The job is the upright wall round a small robot's body, 70 mm high, 1,000 a year, used indoors. Heights are from its lower edge, x forward and y left from its centre.

Floor and deck panels, 238 x 137 mm with R17.5 corners, lie inside it with 0.5 mm of gap. They screw to lugs with tongues 8 wide and 2 thick. Deck lugs span heights 66 to 68, at x = 72 and -19 on both sides and y = ±12 on the tail. Floor lugs span 2 to 4, at x = ±44 on the sides and y = ±32 on both ends.

Wheel couplings, 15 mm across, pass through at x = 76 and -79, height 20.5; the rear ones rise and fall 4.3 mm. The wall goes on after the motors, whose shafts already stand out.

The nose takes a 15 mm lens at height 49. The tail takes a snap-in switch (19.2 x 13) at y = 36 and an 8 mm socket at y = -36, height 59. The motors inside give off up to 10 W. Each side's top edge carries 20 N down, or up to 32 N upward when the robot is lifted on that side.

A closed ring with large corners suits one laser-cut strip, rolled at four corners and welded once. A moulded shell would need a large tool for 1,000 a year. Aluminium 5052, 2 mm thick, bends and welds well, and the ring comes to 243 x 142 mm outside with R20 corners. The seam is in the middle of the tail, clear of every opening.

The shafts already stand out when the wall goes on, so the four coupling slots are open at the bottom and the wall drops over them. They are 18 mm wide and reach to height 34, which leaves about 1.5 mm round the coupling at the top of its travel.

Lug slots are 8.2 x 2.2 mm, so each tongue locates its lug for welding. The lens opening is 15.8 mm. The switch and socket openings have 0.2 to 0.4 mm extra for the powder coat. Three curved vents in each side let the motors' heat out.

The model, in CadQuery:

```python
"""Body wall. The lower edge lies at z = 17, so heights from that edge are z less 17."""

import math
import cadquery as cq

SIDES = (-1, 1)  # right, left
SHEET = 2  # thickness
BODY_L, BODY_W, BODY_H, CORNER_R = 243, 142, 70, 20
UNDERSIDE_Z = 17
FLOOR_Z = UNDERSIDE_Z + SHEET
DECK_Z = UNDERSIDE_Z + BODY_H
SEAM_GAP = 0.2  # welded butt seam in the middle of the tail
VENTS = [((-16.5, 72), 6.6, (14.5, 59.5), (39, 43), 2.6),  # rear end, its width, a point midway, front end, its width
         ((-26, 57.5), 7.4, (5, 50.3), (35, 36.5), 3),
         ((-37, 40), 8.6, (-5, 38.6), (30, 28.5), 3.2)]
SHAFT_SLOT_W, SHAFT_SLOT_Z = 18, 42  # open below, so that the wall drops over the shafts
SWITCH_Y, JACK_Y, PANEL_PARTS_Z = 36, -36, 76  # main switch and charging socket in the tail
SWITCH_CUT, JACK_HOLE = (19.4, 13.2), 8.4  # KCD1 rocker switch and M8 x 1 barrel socket, with room for the powder coat
LUG_HOLE = 9.5
LUG_TONGUE_W = 8
LUG_PLAY = 0.2
SCREW_X, SCREW_Y = BODY_L / 2 - SHEET - LUG_HOLE, BODY_W / 2 - SHEET - LUG_HOLE
LEG_X, DECK_SCREW_X, TAIL_SCREW_Y = -19, 72, 12
FLOOR_SCREW_X, FLOOR_SCREW_Y = 44, 32
DECK_SCREWS = [(DECK_SCREW_X, s * SCREW_Y) for s in SIDES]
FOOT_SCREWS = [(LEG_X, s * SCREW_Y) for s in SIDES] + [(-SCREW_X, s * TAIL_SCREW_Y) for s in SIDES]
FLOOR_SCREWS = [(e * FLOOR_SCREW_X, s * SCREW_Y) for e in SIDES for s in SIDES] + [(e * SCREW_X, s * FLOOR_SCREW_Y) for e in SIDES for s in SIDES]
FRONT_X, WHEELBASE = 76, 155
REAR_X = FRONT_X - WHEELBASE
CAMERA_Z = 66
LENS_HOLE = 15.8


def vent_outline(rear, rear_w, middle, front, front_w):
    """A curved slot that narrows toward the front."""
    spine = cq.Edge.makeThreePointArc(cq.Vector(rear), cq.Vector(middle), cq.Vector(front))
    up = cq.Vector(0, 0, 1)
    upper, lower = ([spine.positionAt(t) + up.cross(spine.tangentAt(t)) * (side * (rear_w + (front_w - rear_w) * t) / 2) for t in (0, 0.5, 1)] for side in (1, -1))
    return (
        cq.Workplane("XZ")
        .moveTo(upper[0].x, upper[0].y)
        .threePointArc(upper[1], upper[2])
        .threePointArc(spine.positionAt(1) + spine.tangentAt(1) * (front_w / 2), lower[2])
        .threePointArc(lower[1], lower[0])
        .threePointArc(spine.positionAt(0) - spine.tangentAt(0) * (rear_w / 2), upper[0])
        .close()
    )


def facing(point, way, x_dir):
    """A place whose z axis points that way."""
    return cq.Plane(origin=point, xDir=x_dir, normal=way)


def inward(x, y):
    return (0, -math.copysign(1, y), 0) if abs(y) == SCREW_Y else (-math.copysign(1, x), 0, 0)


LUGS = [facing((x, y, DECK_Z - SHEET), (0, 0, -1), inward(x, y)) for x, y in DECK_SCREWS + FOOT_SCREWS] + [facing((x, y, FLOOR_Z), (0, 0, 1), inward(x, y)) for x, y in FLOOR_SCREWS]

wall = (
    cq.Workplane("XY", origin=(0, 0, UNDERSIDE_Z))
    .rect(BODY_L, BODY_W)
    .extrude(BODY_H)
    .edges("|Z")
    .fillet(CORNER_R)
    .faces("|Z")
    .shell(-SHEET)
)
seam = (
    cq.Workplane("XY", origin=(-BODY_L / 2, 0, UNDERSIDE_Z))
    .rect(4 * SHEET, SEAM_GAP)
    .extrude(BODY_H)
)
wall = wall.cut(seam)

# vents and shaft slots, through both sides
for vent in VENTS:
    wall = wall.cut(vent_outline(*vent).extrude(BODY_W, both=True))
shaft_slots = (
    cq.Workplane("XZ")
    .pushPoints([(FRONT_X, UNDERSIDE_Z), (REAR_X, UNDERSIDE_Z)])
    .slot2D(2 * (SHAFT_SLOT_Z - UNDERSIDE_Z) + SHAFT_SLOT_W, SHAFT_SLOT_W, 90)
    .extrude(BODY_W, both=True)
)
wall = wall.cut(shaft_slots)

# camera opening
wall = wall.cut(cq.Workplane("YZ").center(0, CAMERA_Z).circle(LENS_HOLE / 2).extrude(BODY_L))

# switch and charging socket
wall = wall.cut(cq.Workplane("YZ").center(SWITCH_Y, PANEL_PARTS_Z).rect(*SWITCH_CUT).extrude(-BODY_L))
wall = wall.cut(cq.Workplane("YZ").center(JACK_Y, PANEL_PARTS_Z).circle(JACK_HOLE / 2).extrude(-BODY_L))

# slots for the lugs' tongues
for lug in LUGS:
    wall = wall.cut(
        cq.Workplane(lug)
        .center(-LUG_HOLE, 0)
        .rect(4 * SHEET, LUG_TONGUE_W + LUG_PLAY)
        .extrude(SHEET + LUG_PLAY)
    )

result = wall
```
